At each upright corner of a laboratory table top, two black sheet-steel walls meet in a joint that is neither tidy nor tight. Design one piece that hides and seals it and fits all four corners.

Take the point where the walls' outer faces would cross as datum; they are square to each other.
- The long wall stops 1 mm short of the datum.
- The short wall's full section stops 14.5 mm short. From there a narrower tongue runs on to 2 mm short of the datum, leaving slots 2.8 mm high above and below it.
- The steel skins above and below are 188 mm apart and stand out 6 mm beyond both wall faces. Nothing may project past them.
- Along each skin the walls' outer edges are rounded to 4 mm, which leaves a groove 3.9 mm high and up to 2.5 mm deep.
- The piece must not hold the skins apart, since the core sets their spacing.

It carries none of the table's load, only wiping and the odd knock. It is in plain view, indoors at 10 to 40 °C, and meets isopropanol, water and immersion oil. Yearly need: 1200.

An angle with equal legs fits every corner when turned, so one part number does for all 1200. It is laser cut and given a single bend, which needs no special tool.

Since it carries no load, 1 mm sheet is enough, and its faces stay 5 mm inside the skins' edges, where knocks seldom reach. Stainless 304, polished, stands up to the spills and wiping without a coating that could chip in plain view.

Each leg is 50 mm wide outside, or 49 mm from the datum. On the short wall that reaches 34.5 mm past the end of the full section, which leaves a broad band of sound wall for epoxy beside the slots. The inside bend radius is 1 mm, and the long wall stops just where that curve begins, so both legs lie flat on the walls.

The height is 187.6 mm. That leaves 0.2 mm at each skin for a bed of epoxy, which seals the cover's edges without propping the skins apart. This thin bed does not close the grooves along the walls' rounded edges, where spills could creep in behind the legs to the slots. So the grooves are filled with epoxy, as far as the legs reach, when the cover is put on.

The part in FreeCAD (millimetres):

```python
"""Corner cover. Its own outer faces cross at the origin, so the brief's datum lies at x = y = 1; its lower end is at z = 0."""

import FreeCAD as App
import Part
from FreeCAD import Vector

THICK = 200
SKIN = 6
COVER = 50
COVER_T = 1
WALL_BOND = 0.2  # epoxy to each skin, so that the core alone sets the thickness
INNER_H = THICK - 2 * SKIN
WALL_H = INNER_H - 2 * WALL_BOND


def rounded_block(size, offset, radius):
    """Square block from (offset, offset), with its upright edge there rounded."""
    block = Part.makeBox(size, size, WALL_H, Vector(offset, offset, 0))
    middle = Vector(offset, offset, WALL_H / 2)
    corner = [e for e in block.Edges if e.CenterOfMass.distanceToPoint(middle) < 1e-3]
    return block.makeFillet(radius, corner)


outer = rounded_block(COVER, 0, 2 * COVER_T)
inner = rounded_block(2 * COVER, COVER_T, COVER_T)

result = outer.cut(inner)
Part.show(result)
```
